A laser scanner stands low on each end of a pallet cart and needs protection from knocks by trolleys. Several equal hoops, one above the other, will surround it; design the hoop.

- Datum: the front faces of two upright steel feet, and the scanner's middle.
- The feet cover 88 to 131 mm on either side of the middle. The hoop's ends are welded to their faces.
- Bolt heads with 16 mm washers sit on the feet, 116 mm from the middle.
- The scanner's bracket is 166 mm wide. The scanner reaches 155 mm forward.
- Hoops stand above and below its window. The free band between two of them is 91 mm from centre to centre, and at least 75 must stay open.
- Load on one hoop: 500 N head-on at its foremost point.
- 48 a year.

A round rod is slim in front of the window and has no edges to catch on. At 9.525 mm it leaves 81 mm of the 91 mm band open.

I bend it into a U in one plane: two straight legs of 145 mm and a half circle of 95 mm radius. The legs then stand 95 mm from the middle, 7 mm outside the scanner's bracket and 8 mm inside the bolts' washers, so a socket still fits. In front, about 80 mm stay free between scanner and rod.

Taken as half of a closed ring, the bow sees F x R / π: 500 N x 95 mm / 3.14 is 15 N m, or 178 MPa. I choose S355, which keeps a margin of two. The single wide bend, ten times the rod's thickness, needs no special tool. Both ends are cut square and butt against the feet.

CAD program (CadQuery, mm):

```python
"""Guard hoop."""

import cadquery as cq

HOOP_D = 9.525
HOOP_R = 95
HOOP_LEG = 145

path = (
    cq.Workplane("XY")
    .moveTo(-HOOP_R, 0)
    .lineTo(-HOOP_R, -HOOP_LEG)
    .threePointArc((0, -HOOP_LEG - HOOP_R), (HOOP_R, -HOOP_LEG))
    .lineTo(HOOP_R, 0)
)

hoop = (
    cq.Workplane("XZ", origin=(-HOOP_R, 0, 0))
    .circle(HOOP_D / 2)
    .sweep(path)
)

result = hoop
```
